- Hangs a gearmotor under the frame of a small robot's hip, in line with the shaft that it drives.
- Datum: the shaft's axis and the motor's mounting face.
- Frame: a level underside 19 mm above the axis, 5 mm thick and 30 mm wide. It has four 3.4 mm holes, 11.5 mm each side of the axis, at 13.5 and 25.5 mm in front of the motor's face.
- Gearmotor: 42 mm across and 0.31 kg, with its body's centre 9 mm below the output. The pilot round the output is 12 mm across and 5 mm long. Three M4 threads lie on a 35 mm circle about the body's centre, at 60, 180 and 300 degrees from level.
- A coupling turns on the axis: 24 mm across up to 15.8 mm in front of the motor's face, then 12 mm across up to 6.8 mm.
- Torque: 1.2 N m at the peak, reversing several times a second.
- Two needed a year.

The coupling tolerates small errors, but the motor's face should still stand square to the frame. So this is an angle milled from solid 6061-T6, with face, pilot bore and top cut in one set-up. A bent sheet would need truing.

Both legs are 5 mm thick. That matches the pilot's length, so the pilot ends flush and the coupling keeps 1.8 mm from the wall. The upper leg's underside lies 14 mm above the axis, 2 mm clear of the coupling.

M3 threads go right through the upper leg, and screws come down through the frame. Their 3.4 mm holes let the motor be lined up before tightening. The peak torque over 23 mm is only 52 N on the screw rows.

The bracket is 42 mm wide, like the gearbox, and reaches 29.5 mm below the axis. That backs all three M4 screws, whose heads lie beside the coupling's boss.

CAD program (CadQuery, mm):

```python
"""Motor bracket. The shaft's axis is the y axis and z is up; the motor's mounting face lies at y = 70, with the motor beyond it."""

import math
import cadquery as cq

CLEAR = {2: 2.2, 2.5: 2.7, 3: 3.4, 4: 4.5, 5: 5.5, 6: 6.6, 8: 9}
LEAD_IN = 0.3
FRAME_TOP = 24
BRIDGE_T = 5
BRIDGE_Z = FRAME_TOP - BRIDGE_T
BRACKET_SCREWS = [(x, y) for y in (44.5, 56.5) for x in (-11.5, 11.5)]
BRACKET_W, BRACKET_T, BRACKET_Y, MOTOR_Y = 42, 5, 39.5, 70
OFFSET = 9
PILOT_D = 12
MOTOR_PCD = 35
MOTOR_SCREWS = [(MOTOR_PCD / 2 * math.cos(math.radians(a)), -OFFSET + MOTOR_PCD / 2 * math.sin(math.radians(a))) for a in (60, 180, 300)]
BRACKET_LOW = -29.5

bracket = (
    cq.Workplane("YZ")
    .polyline([(BRACKET_Y, BRIDGE_Z), (BRACKET_Y, BRIDGE_Z - BRACKET_T), (MOTOR_Y - BRACKET_T, BRIDGE_Z - BRACKET_T),
               (MOTOR_Y - BRACKET_T, BRACKET_LOW), (MOTOR_Y, BRACKET_LOW), (MOTOR_Y, BRIDGE_Z)])
    .close()
    .extrude(BRACKET_W / 2, both=True)
)

motor_face = cq.Workplane("XZ", origin=(0, MOTOR_Y, 0))
bracket = bracket.cut(motor_face.circle(PILOT_D / 2).extrude(BRACKET_T))
bracket = bracket.edges("%CIRCLE").chamfer(LEAD_IN)
bracket = bracket.cut(motor_face.pushPoints(MOTOR_SCREWS).circle(CLEAR[4] / 2).extrude(BRACKET_T))

bracket = (
    bracket.copyWorkplane(cq.Workplane("XY", origin=(0, 0, BRIDGE_Z)))
    .pushPoints(BRACKET_SCREWS)
    .hole(3, BRACKET_T)
)

result = bracket
```
